This rail guides the right end of a laser engraver's gantry over 883 mm; 3,000 are needed a year, for dry, smoky rooms. Measured from its axis at mid-length, wheels of 24 mm run above and below it with their axles 19.85 mm away; they are 10.2 mm wide, with 45° flanks down to a 5 mm flat, and bring up to 15 N. A GT2 belt, 6 mm wide and 1.34 mm thick, lies still along the top under the wheels and is clamped at both ends against 66 N. Foot plates close the ends at ±515 mm with M5 screws on the axis, and bend round the outboard edge with a 1.25 mm inside radius. Cross members meet the inboard side, 10 mm from the axis, at ±505 mm, pulled up by M5 screws from outboard. A middle leg supports the rail at mid-length and takes two M2.5 screws inboard, 7.5 mm above the axis and 6.5 mm to each side.

One section has to guide wheels, hold a belt and carry load over a metre, so the rail is a 20 x 20 mm extrusion in 6063-T6, sawn to 1,030 mm and anodised.

Slots at top and bottom have 45° mouths 9.2 mm wide, which the wheel flanks enter with 0.05 mm of preload. The slot floor lies 4 mm above the axis, so the belt's back is at 5.34 mm and the wheel rims pass 2.5 mm over it. Behind its lips the slot widens to 11.2 mm for a clamping nut.

The second moment is about 7,040 mm⁴. Over the 515 mm between supports, 15 N bends the rail 0.09 mm.

The 5.5 mm cross holes start 7.25 mm from the ends, which is the thread left for the end screws in the core. The leg's M2.5 threads lie in the solid corner, 4.4 mm thick there. A 1 mm chamfer on each outboard end edge makes room for the foot's bend.

The part in build123d (millimetres):

```python
"""Right rail."""

import math
from build123d import *

UP = (Align.CENTER, Align.CENTER, Align.MIN)
CLEAR = {2.5: 2.9, 3: 3.4, 5: 5.5}  # ISO 273 clearance holes
PROFILE = 20  # 20-series V-slot, slotted on two opposite faces
HALF = PROFILE / 2
SLOT_MOUTH, SLOT_THROAT, SLOT_LIP, SLOT_ROOM, SLOT_FLOOR = 9.2, 6.4, 1.8, 11.2, 4
SLOT_FLOOR_W = 6.2
PROFILE_WALL, PROFILE_VOID = 1.6, 10.8  # side chambers
CORE_D = 4.2
LAND = 7.5  # small screws go into the solid corners of the section
LAND_DEPTH = 6.2
RAIL_L = 1030
RAIL_CHAMFER = 1  # clears the bend of the corner foot
RAIL_THREAD = 11
MEMBER_Y = RAIL_L / 2 - HALF
LEG_SCREW_Y = 6.5


def mirrored(edge):
    """A whole outline from its right half."""
    return edge + [(-x, y) for x, y in reversed(edge)]


def profile_section():
    slot = [(SLOT_FLOOR_W / 2, SLOT_FLOOR), (SLOT_ROOM / 2, SLOT_FLOOR + (SLOT_ROOM - SLOT_FLOOR_W) / 2), (SLOT_ROOM / 2, HALF - SLOT_LIP),
            (SLOT_THROAT / 2, HALF - SLOT_LIP), (SLOT_THROAT / 2, HALF - (SLOT_MOUTH - SLOT_THROAT) / 2), (SLOT_MOUTH / 2, HALF)]
    knee = PROFILE_VOID / 2 + 1.2
    chamber = [(PROFILE_VOID / 2 - knee + SLOT_FLOOR, SLOT_FLOOR), (PROFILE_VOID / 2, knee), (PROFILE_VOID / 2, HALF - PROFILE_WALL)]
    with BuildSketch() as section:
        RectangleRounded(PROFILE, PROFILE, 0.5)
        Circle(CORE_D / 2, mode=Mode.SUBTRACT)
        for turn in (0, 180):
            Polygon(*mirrored(slot), align=None, rotation=turn, mode=Mode.SUBTRACT)
            Polygon(*mirrored(chamber), align=None, rotation=turn + 90, mode=Mode.SUBTRACT)
    return section.sketch


def profile_bar(length, thread):
    """A length of the profile along y, slots at top and bottom, its core tapped M5 at both ends."""
    with BuildPart() as bar:
        extrude(Plane.XZ * profile_section(), amount=length / 2, both=True)
        with Locations(Location((0, length / 2, 0), (90, 0, 0)), Location((0, -length / 2, 0), (-90, 0, 0))):
            Cylinder(5 / 2, thread, align=UP, mode=Mode.SUBTRACT)
    return bar.part


outward = 1

with BuildPart() as rail:
    add(profile_bar(RAIL_L, RAIL_THREAD))
    with Locations(*[Location((0, y, 0), (0, 90, 0)) for y in (-MEMBER_Y, MEMBER_Y)]):
        Cylinder(CLEAR[5] / 2, PROFILE, mode=Mode.SUBTRACT)
    with Locations(*[Location((outward * HALF, y, 0), (0, 0, 45)) for y in (-RAIL_L / 2, RAIL_L / 2)]):
        Box(RAIL_CHAMFER * math.sqrt(2), RAIL_CHAMFER * math.sqrt(2), PROFILE, mode=Mode.SUBTRACT)
    with Locations(*[Location((-outward * HALF, y, LAND), (0, 90 * outward, 0)) for y in (-LEG_SCREW_Y, LEG_SCREW_Y)]):
        Cylinder(2.5 / 2, LAND_DEPTH, align=UP, mode=Mode.SUBTRACT)

result = rail.part
```
